This part carries the fingerboard of an electric guitar and holds it to the body. Datum: the nut's front face, centre line, on the fingerboard's flat underside; the body lies in the minus direction.
- Fingerboard: 462 long, 43 wide at the datum, 56 at its end, 6.35 thick; 3 mm pins at (-11, -50) and (14, -400).
- Nut: 43 x 4.5, just beyond the datum.
- Head: a separate piece, its face falling 14° from +4.5. It joins on a plane 15 below the datum, from +10 to +56, with 3 mm pins at (±18, 34).
- Body: mortise 26 deep, 56.2 wide to -462, then 38.2 wide to -514.5. The pickup needs everything above -18 free beyond -484; a pickguard needs 2.5 from -462.
- Straightening rod, 5 mm over its tape: axis 6.6 deep at -17, falling 0.8° to a 16 x 10 upright round anchor at -437. Washer 18 x 9 x 5 at -14.5; an 8 mm nut beyond it, turned from the head.
- Rod cover: 1.5 thick, on the head's face over the rod nut's opening; three 2 x 10 wood screws at (±11, 6) and (0, 47), measured along that face from +4.5.

The strings pull 460 N, 8 above the datum. A hand slides along the back. 5,000 a year.

The neck must feel slim, yet resist 460 N and house the rod. It is mahogany, routed from a 26 mm plank, which is just the heel's depth, with the grain along it. A ball cutter carves the back and lacquer seals it.

The wood is 15.5 mm deep at the nut and grows by 2.5 mm over the fingerboard's length. Its section is a half ellipse under a 1.5 mm straight side, so no edge meets the hand. From 412 mm it swells into the heel within 34 mm.

The tenon is 38 mm wide, leaving 0.1 mm a side for glue, and its corners have a 4.2 mm radius that a cutter can leave. Its top steps down twice, under pickguard and pickup, and 8 mm remains at the end.

The rod's channel is 5.4 mm wide, with fitted pockets for anchor and washer and an 11 mm deep opening for the nut. That leaves 4 mm of wood above the head's glue plane. The tongue over the head thins to about 2 mm, where the head's own board takes over.

CAD program (FreeCAD, mm):

```python
"""Neck."""

import math

import FreeCAD as App
import Part
from FreeCAD import Vector

SCALE = 628.65
POCKET_GAP = 1.5
POCKET_DEPTH = 16
COVER_SCREW = (2, 10)
PILOT = 0.7  # of the screw's diameter
NECK_ANGLE, NECK_RISE = 2, 7  # the underside's slope, and its height over the body at the scale's end
NUT_W = 43
END_W = 56
BOARD_L = 462
NUT_DEPTH, END_DEPTH, NECK_SIDE = 15.5, 18, 1.5
HEEL_FROM, HEEL_L, HEEL_DEPTH, BLEND_R = 412, 34, 26, 20
TENON_W, TENON_END, TENON_DROP, TENON_R, GLUE_GAP = 38, 514, 2.5, 4.2, 0.1
PIN_HOLE = 2.95
PIN_L = 6
PIN_UP = 2
PINS = [(-11, -50), (14, -400)]
NUT_T = 4.5
ROD_SEAT, ROD_SLOPE = (0, -17, -6.6), 0.8
ROD_D = 5
ROD_SLOT = 5.4
ROD_WASHER_W = 18
ROD_WASHER_H = 9
ROD_WASHER_T = 5
ANCHOR_Y, ANCHOR_D, ANCHOR_H = -420, 16, 10
ACCESS_W, ACCESS_END, ACCESS_DEPTH = 9.5, 40, 11
HEAD_TILT, HEAD_T, THROAT_L, THROAT_AT, THROAT_R = 14, 14, 40, 12, 100
SCARF_FROM, SCARF_TO, SCARF_DEPTH, SCARF_PINS = 10, 56, 15, [(-18, 34), (18, 34)]  # on the neck: the head is glued under its end, between two shoulders, and the lacquer hides the seam
HEAD_FLARE = [(22, 0), (23, 12), (26.5, 23), (33, 34), (43, 43)]
HEAD_WAIST = [(43, 43), (40, 53), (33, 67), (28, 90), (30, 105), (36.5, 120)]
HEAD_TIP = [(36.5, 120), (31, 135), (27.5, 160), (32, 178), (38, 200), (33, 217), (19, 224), (6, 217.5), (-0.5, 205.5), (-3, 197)]
ROD_COVER_T = 1.5
ROD_COVER_SCREWS = [(-11, 6), (11, 6), (0, 47)]
PICKUP_Y = (128, 31)
COVER_W = 28


def half_width(y):
    return (NUT_W - (END_W - NUT_W) * y / BOARD_L) / 2


def pilot_depth(screw, through):
    return screw[1] - through + 1


def tilted(origin, angle):
    return App.Placement(Vector(*origin), App.Rotation(Vector(1, 0, 0), angle))


NECK = tilted((0, 0, NECK_RISE), -NECK_ANGLE) * tilted((0, SCALE, 0), 0)
ROD_ON_NECK = tilted(ROD_SEAT, ROD_SLOPE)
HEAD_ON_NECK = tilted((0, NUT_T, 0), -HEAD_TILT)


def position(place, y, z=0):
    """The point (0, y, z) of a place, on the neck."""
    return place.multVec(Vector(0, y, z))


def room_beyond(y, z=0):
    """All the room past y and below z."""
    return Part.makeBox(2 * END_W, BOARD_L, BOARD_L, Vector(-END_W, y, z - BOARD_L))


def polygon_face(points):
    return Part.Face(Part.makePolygon(points + points[:1]))


def slot(start, end, width):
    """A flat slot, from the centre of one round end to that of the other."""
    along = (end - start).normalize() * (width / 2)
    across = Vector(-along.y, along.x, 0)
    curves = [
        Part.LineSegment(start - across, end - across),
        Part.Arc(end - across, end + along, end + across),
        Part.LineSegment(end + across, start + across),
        Part.Arc(start + across, start - along, start - across),
    ]
    return Part.Face(Part.Wire([curve.toShape() for curve in curves]))


def upright_edges(shape):
    return [
        e
        for e in shape.Edges
        if abs(e.Vertexes[0].Z - e.Vertexes[-1].Z) > 1
    ]


def tenon(start):
    """Heel and tenon, from y = start."""
    side = [(half_width(start), start), (END_W / 2, -BOARD_L), (TENON_W / 2, -BOARD_L), (TENON_W / 2, -TENON_END)]
    outline = [Vector(x, y, 0) for x, y in [(-x, y) for x, y in side] + side[::-1]]
    block = polygon_face(outline).extrude(Vector(0, 0, -HEEL_DEPTH))
    return block.makeFillet(TENON_R, [e for e in upright_edges(block) if e.CenterOfMass.y < start - 1])


def neck_section(y):
    """Half width, straight side and depth of the round back at y; they swell into the heel and the head."""
    heel, throat = (max(beyond, 0) ** 2 / (2 * BLEND_R) for beyond in (-HEEL_FROM - y, y))
    return half_width(y) + throat, NECK_SIDE + heel + throat, NUT_DEPTH - NECK_SIDE - (END_DEPTH - NUT_DEPTH) * y / BOARD_L


def section_wire(y):
    """The section at y, left too tall: the blank gives the top."""
    half, side, depth = neck_section(y)
    back = Part.Ellipse(Vector(half, y, -side), Vector(0, y, depth - side), Vector(0, y, -side))
    corners = [
        Vector(half, y, -side),
        Vector(half, y, HEEL_DEPTH),
        Vector(-half, y, HEEL_DEPTH),
        Vector(-half, y, -side),
    ]
    lines = [Part.LineSegment(a, b).toShape() for a, b in zip(corners, corners[1:])]
    return Part.Wire([back.toShape(math.pi, 2 * math.pi)] + lines)


def neck_length(start, end, steps):
    """The neck from start to end, through its sections."""
    sections = [section_wire(start + (end - start) * k / steps) for k in range(steps + 1)]
    loft = Part.makeLoft(sections, True, steps == 1, False, 8)
    if end > 0:
        return loft
    # up to the nut, all but the round back is flat: give it true planes
    faces = sorted(loft.Faces, key=lambda f: f.CenterOfMass.z)
    shell = Part.Compound(faces[:1] + [Part.Face(f.OuterWire) for f in faces[1:]])
    shell.sewShape()
    return Part.Solid(shell.Shells[0])


def head_prism():
    left = [(-x, y) for x, y in HEAD_FLARE]

    def spline(points):
        curve = Part.BSplineCurve()
        curve.interpolate([Vector(x, y, -THROAT_L) for x, y in points])
        return curve.toShape()

    def line(a, b):
        return Part.LineSegment(Vector(*a, -THROAT_L), Vector(*b, -THROAT_L)).toShape()

    end_left = (left[0][0] - 1, -THROAT_L)
    end_right = (HEAD_FLARE[0][0] + 1, -THROAT_L)
    outline = Part.Wire(
        [
            spline(HEAD_FLARE),
            spline(HEAD_WAIST),
            spline(HEAD_TIP),
            line(HEAD_TIP[-1], left[-1]),
            spline(left[::-1]),
            line(left[0], end_left),
            line(end_left, end_right),
            line(end_right, HEAD_FLARE[0]),
        ]
    )
    prism = Part.Face(outline).extrude(Vector(0, 0, 2 * THROAT_L))
    prism.Placement = HEAD_ON_NECK
    return prism


def neck_blank():
    far = 2 * HEAD_TIP[-1][1]
    head = [position(HEAD_ON_NECK, y, z) for y, z in ((far, 0), (far, -HEAD_T), (THROAT_AT, -HEAD_T))]
    corner = head[2]
    shaft = Part.makeBox(2 * END_W, BOARD_L, HEEL_DEPTH, Vector(-END_W, -THROAT_L / 2 - BOARD_L, -HEEL_DEPTH))
    profile = [Vector(0, -THROAT_L, 0), Vector(0, -THROAT_L, corner.z), *reversed(head), Vector(0, NUT_T, 0)]
    blank = polygon_face([p + Vector(-END_W, 0, 0) for p in profile]).extrude(Vector(2 * END_W, 0, 0))
    throat = min(blank.Edges, key=lambda e: (e.CenterOfMass - corner).Length)
    return blank.makeFillet(THROAT_R, [throat]).common(head_prism()).fuse(shaft)


def carved_neck():
    neck = room_beyond(THROAT_L)
    for start, end, steps in ((-HEEL_FROM - HEEL_L, -HEEL_FROM, 6), (-HEEL_FROM, 0, 1), (0, THROAT_L, 8)):
        neck = neck.fuse(neck_length(start, end, steps))
    return neck.common(neck_blank()).fuse(tenon(-HEEL_FROM - HEEL_L)).removeSplitter()


def tenon_steps():
    """The tenon steps down under the pickguard and under the pickup: from y, by depth."""
    pocket = position(NECK.inverse(), PICKUP_Y[0] + COVER_W / 2 + POCKET_GAP, -POCKET_DEPTH)
    return [(-BOARD_L, TENON_DROP), (pocket.y, -pocket.z)]


def rod_channel():
    channel = slot(Vector(0, ANCHOR_Y, -ROD_D / 2), Vector(0, ROD_WASHER_T, -ROD_D / 2), ROD_SLOT).extrude(
        Vector(0, 0, HEEL_DEPTH)
    )
    channel.Placement = ROD_ON_NECK
    return channel


def rod_pockets():
    """Pockets for the anchor, the washer and the nut."""
    anchor_at = position(ROD_ON_NECK, ANCHOR_Y)
    washer_at = position(ROD_ON_NECK, ROD_WASHER_T / 2 + GLUE_GAP / 2)
    anchor = Part.makeCylinder(
        ANCHOR_D / 2 + GLUE_GAP,
        ANCHOR_H / 2 + GLUE_GAP - anchor_at.z,
        Vector(0, anchor_at.y, 0),
        Vector(0, 0, -1),
    )
    reach = (ROD_WASHER_W - ROD_WASHER_T) / 2
    washer = slot(
        Vector(-reach, washer_at.y, 0), Vector(reach, washer_at.y, 0), ROD_WASHER_T + 2 * GLUE_GAP
    ).extrude(Vector(0, 0, -(ROD_WASHER_H / 2 + GLUE_GAP - washer_at.z)))
    access = Part.makeBox(
        ACCESS_W, ACCESS_END - washer_at.y, ACCESS_DEPTH, Vector(-ACCESS_W / 2, washer_at.y, -ACCESS_DEPTH)
    )
    access = access.makeFillet(2.1, upright_edges(access))
    return [anchor, washer, access]


def glued_neck():
    """Neck and head as they are once glued together."""
    neck = carved_neck()
    for y, depth in tenon_steps():
        neck = neck.cut(Part.makeBox(2 * END_W, END_W + 10, depth, Vector(-END_W, y - END_W - 10, -depth)))
    neck = neck.cut(rod_channel())
    for pocket in rod_pockets():
        neck = neck.cut(pocket)
    pins = [Part.makeCylinder(PIN_HOLE / 2, PIN_L - PIN_UP, Vector(x, y, 0), Vector(0, 0, -1)) for x, y in PINS]
    scarf_pins = [
        Part.makeCylinder(PIN_HOLE / 2, PIN_L + 0.4, Vector(x, y, -SCARF_DEPTH - (PIN_L + 0.4) / 2))
        for x, y in SCARF_PINS
    ]
    into_head = HEAD_ON_NECK.Rotation.multVec(Vector(0, 0, -1))
    cover_screws = [
        Part.makeCylinder(
            PILOT * COVER_SCREW[0] / 2,
            pilot_depth(COVER_SCREW, ROD_COVER_T),
            HEAD_ON_NECK.multVec(Vector(x, y, 0)),
            into_head,
        )
        for x, y in ROD_COVER_SCREWS
    ]
    for hole in pins + scarf_pins + cover_screws:
        neck = neck.cut(hole)
    return neck


result = glued_neck().cut(room_beyond(SCARF_FROM, -SCARF_DEPTH)).cut(room_beyond(SCARF_TO)).removeSplitter()
Part.show(result)
```
